A drone's arm folds down 60° at this piece, which joins the arm's 45 mm tube to the hinge. Take x outward from the joint face and z up from the tube's axis. The fixed root has a flat face at x = 0, 50 mm wide and reaching down to z = −46, and a 28 mm tongue with an 8 mm pin at (8, −33.5). A 1.6 mm friction washer lies on each side of the tongue, and one is pressed by a sliding bush with an 11 mm shank and a 2 mm flange. An over-centre lever, forked 8.3 mm wide, pivots on a 5 mm pin at (17.9, 44.5). Shut, it rises 15° outward and must rest there, while a hook on it catches near x = 35. A 4 × 12 mm sensor at x = 30.5 watches the hook. Rotors lift 335 N at x = 478; the lock pulls 1 kN. Cables pass through the middle. Yearly need: 300.

Full thrust makes 335 N × 0.47 m = 157 N m about the pin. The pin lies low, so this presses the flat face above it against the root, and the lock is spared. I mill the piece from 7075 because sleeve, cheeks and lock ear must stay true to each other.

The sleeve is 53 mm long, bored 45.1 mm for a bonded tube, with two cross holes for short dowels that keep clear of the cables. A 3 mm floor stays at the inner end, with a 36 mm opening for the cables. The slot between the cheeks is 33.6 mm: tongue, two washers, flange and 0.4 mm of play. A heel under the pin meets the root at 60°.

On top stands an 8 mm ear, which fits the lever's fork. It has a ledge where the lever rests, an undercut nose for the hook, and the sensor's hole below that.

The part in build123d (millimetres):

```python
"""Arm socket."""

import math
from build123d import *

LEAD_IN = 0.4
DOWEL_PRESS, DOWEL_PLAY = 0.02, 0.05  # reamers under and over a dowel's size
ROOT_WIDTH = 50
GUIDE_BORE = 36
HINGE_X, HINGE_Z, HINGE_D, KNUCKLE_R, TONGUE_WIDTH = 8, -33.5, 8, 8, 28
FRICTION_WASHER, PRESSURE_FLANGE, PRESSURE_BUSH_D, HINGE_PLAY = 1.6, 2, 11, 0.4
HEEL = (7, 12)  # the folded arm rests on the root's chin, this far under the pin
FOLD = 60  # beyond it the rear arms would meet the legs
SOCKET_LENGTH, SOCKET_D, SOCKET_BLOCK, SOCKET_FLOOR = 53, 52, 16, 3
SOCKET_DOWEL_X = 44
BOND_GAP = 0.1
LOCK_X, LOCK_Z, LOCK_RISE, LOCK_SPAN = -14, 36, 15, 33  # link pin on the root; the lever's pivot lies LOCK_SPAN up the slope
LOCK_PIN_D = 5
LEVER_R = 6
EAR_WIDTH = 8
LEVER_ROOF = 3
LEVER_LEDGE = 8.5
KEEPER, KEEPER_FACE, KEEPER_FLOOR, KEEPER_R, KEEPER_TOP = (33.5, 37), 55, 31, 2.6, 41  # the nose in the ear under which the safety catch hooks
SWITCH_X, SWITCH_D, SWITCH_LENGTH = 30.5, 4, 12  # it sees the hook only when that is home under the nose
TUBE_D = 45
DOWEL_D = 4
MIN = (Align.CENTER, Align.CENTER, Align.MIN)


def sin(a):
    return math.sin(math.radians(a))


def cos(a):
    return math.cos(math.radians(a))


def tan(a):
    return math.tan(math.radians(a))


def polar(r, a, about=(0, 0)):
    return about[0] + r * cos(a), about[1] + r * sin(a)


LEVER_AT = polar(LOCK_SPAN, LOCK_RISE, (LOCK_X, LOCK_Z))


def bore(at, along, d, depth, lead_in=0.0):
    """A hole from a point along a direction, with a chamfer at its mouth."""
    with Locations(Plane(at, z_dir=along)):
        Cylinder(d / 2, depth, align=MIN, mode=Mode.SUBTRACT)
        if lead_in:
            Cone(d / 2 + lead_in, d / 2, lead_in, align=MIN, mode=Mode.SUBTRACT)


def block(x, y, z, mode=Mode.ADD):
    """A box between the limits (from, to) on each axis."""
    with Locations((sum(x) / 2, sum(y) / 2, sum(z) / 2)):
        Box(abs(x[1] - x[0]), abs(y[1] - y[0]), abs(z[1] - z[0]), mode=mode)


def corners(sketch, *near):
    """The vertices of a sketch that lie nearest to these points."""
    return [min(sketch.vertices(), key=lambda v: math.dist((v.X, v.Y), p)) for p in near]


CHIN_Z = HINGE_Z - HEEL[1] - 0.5


def lever_point(along, up):
    """A point of the shut lever, in the socket's side view."""
    return polar(up, LOCK_RISE + 90, polar(along, LOCK_RISE, LEVER_AT))


CHEEK_R = KNUCKLE_R - 0.3
BRAKE_Y = TONGUE_WIDTH / 2 + FRICTION_WASHER
CLEVIS = (-BRAKE_Y, BRAKE_Y + PRESSURE_FLANGE + HINGE_PLAY)
KEEPER_FOOT = (KEEPER[0] + (KEEPER[1] - KEEPER_FLOOR) / tan(KEEPER_FACE), KEEPER_FLOOR)

half, hinge = ROOT_WIDTH / 2, (HINGE_X, HINGE_Z)
heel = [polar(under, FOLD - 90, polar(HINGE_X, 180 + FOLD, hinge)) for under in HEEL]
with BuildPart() as socket:
    with BuildSketch(Plane.YZ):
        Circle(SOCKET_D / 2)
        Rectangle(ROOT_WIDTH, ROOT_WIDTH, mode=Mode.INTERSECT)
    extrude(amount=SOCKET_LENGTH)
    with BuildSketch(Plane.XZ):
        with Locations(hinge):
            Circle(CHEEK_R)
        Polygon((0, half), (0, -half + 2), polar(CHEEK_R, 170, hinge), hinge, polar(CHEEK_R, 180 + FOLD, hinge), *heel, (SOCKET_BLOCK, heel[1][1] + 3), (SOCKET_BLOCK, half), align=None)
    extrude(amount=half, both=True)
    block((-1, SOCKET_BLOCK + 1), CLEVIS, (-half, CHIN_Z - 5), Mode.SUBTRACT)
    with BuildSketch(Plane.XZ) as ear:
        with Locations(LEVER_AT):
            Circle(LEVER_R)
        ledge, root = lever_point(LEVER_LEDGE, LEVER_ROOF), lever_point(math.sqrt(LEVER_R ** 2 - LEVER_ROOF ** 2), LEVER_ROOF)  # the lever rests here, past its dead centre
        horn = KEEPER[0] + KEEPER_TOP - KEEPER[1]  # the hook rides down the horn's ramp and snaps under the nose
        foot, notch, waist = (horn + 6, half), (LEVER_AT[0] + 4, KEEPER_FLOOR), (LEVER_AT[0] - LEVER_R, KEEPER[1] - 2)
        Polygon((0, half - 1), (SOCKET_LENGTH, half - 1), (SOCKET_LENGTH, half), foot, (horn + 2, KEEPER_TOP), (horn, KEEPER_TOP), KEEPER, KEEPER_FOOT, notch, ledge,
                lever_point(0, LEVER_ROOF), polar(LEVER_R, 180, LEVER_AT), waist, (0, half), align=None)
        fillet(corners(ear.sketch_local, foot, waist), 5.5)
        fillet(corners(ear.sketch_local, KEEPER_FOOT, notch, root), KEEPER_R)
    extrude(amount=EAR_WIDTH / 2, both=True)
    bore((SOCKET_LENGTH, 0, 0), (-1, 0, 0), TUBE_D + BOND_GAP, SOCKET_LENGTH - SOCKET_FLOOR, LEAD_IN)
    bore((0, 0, 0), (1, 0, 0), GUIDE_BORE, SOCKET_FLOOR + 1)
    bore((HINGE_X, half, HINGE_Z), (0, -1, 0), HINGE_D, ROOT_WIDTH)
    bore((HINGE_X, half, HINGE_Z), (0, -1, 0), PRESSURE_BUSH_D, half, LEAD_IN)
    bore((LEVER_AT[0], EAR_WIDTH / 2, LEVER_AT[1]), (0, -1, 0), LOCK_PIN_D - DOWEL_PRESS, EAR_WIDTH, LEAD_IN)
    bore((SOCKET_DOWEL_X, half, 0), (0, -1, 0), DOWEL_D - DOWEL_PRESS, ROOT_WIDTH)
    bore((SWITCH_X, 0, KEEPER_FLOOR), (0, 0, -1), SWITCH_D + DOWEL_PLAY, SWITCH_LENGTH)

result = socket.part
```
